The rear bearing of our servo motor has to slide along the axis as the shaft and housing grow, yet stay snug. It sits in an aluminium hub, 59 mm outside, which we can bore to suit, and I want a sleeve between the two.

From the floor of the hub's pocket, a wave washer takes the first 2.2 mm and the bearing's outer ring, 47 mm outside, the next 14. The pocket's mouth is at 17.7 mm. The ring carries 241 N radially and is pushed by 90 N. Leave at least 3.5 mm of aluminium round the sleeve. It all goes from a cold start to about 100 C, at worst 120 C, and the sleeve must never come loose. 10,000 a year.

Bare aluminium would grow away from the bearing: 47 mm × 80 degrees × about 10 millionths is nearly 0.04 mm of extra play. A steel liner opens less than half as much, because the ring is steel too and only the easing of the press fit adds play.

I turn it from S355 tube. It is 51.10 mm outside for a 51 mm hole, which leaves 4 mm of aluminium in the hub. Of the 0.10 mm grip, 0.03 or more remains at 100 C. A liner of 51.08 mm can come loose at 120 C: the loosest pair, with the hole to H6 and the liner to js6, starts with 0.051 mm and loses 51 mm × 100 degrees × about 10 millionths, which is all of it. At 51.10 mm the loosest pair keeps 0.02 mm at 120 C, and the tightest stresses the hub to about 95 MPa when cold, where die-cast aluminium yields at some 160. A heat run must still check it. The wall is 2 mm.

Pressing it in closes the bore, so the bore is finished afterwards, to 47.008 mm, the middle of H6. In that fit the washer's 90 N can still slide the ring. At 17.7 mm long it fills the pocket and guides washer and bearing alike. Chamfers of 0.5 mm lead it into the hub and the bearing into it.

CAD program (CadQuery, mm):

```python
"""Bearing liner. The rear bearing floats in it. It is bored after it is pressed in, and opens less than half as much as bare aluminium when hot."""

import cadquery as cq

FRONT_SEAM = -17
HOUSING_L = 142
REAR_SEAM = FRONT_SEAM - HOUSING_L
LEAD_IN = 0.5
REAR_BEARING_OUTSIDE, REAR_BEARING_WIDTH = 47, 14  # 6204-2RS C3, floating
REAR_BEARING_Z = -150
REAR_BEARING_END = REAR_BEARING_Z - REAR_BEARING_WIDTH
LINER_D, LINER_TIGHT = 51, 0.1  # a steel liner in the rear plate; 0.02 or more of its grip is left at 120 C
LINER_BORE = REAR_BEARING_OUTSIDE + 0.008  # the middle of H6, in which the wave washer can slide the outer ring
WAVE_H = 2.2
REAR_HUB_H = 10.5

WAVE_SEAT = REAR_BEARING_END - WAVE_H - REAR_SEAM
LINER_L = REAR_HUB_H - WAVE_SEAT

liner = (
    cq.Workplane("XY")
    .circle((LINER_D + LINER_TIGHT) / 2)
    .circle(LINER_BORE / 2)
    .extrude(LINER_L)
    .edges("%CIRCLE")
    .chamfer(LEAD_IN)
)

result = liner
```
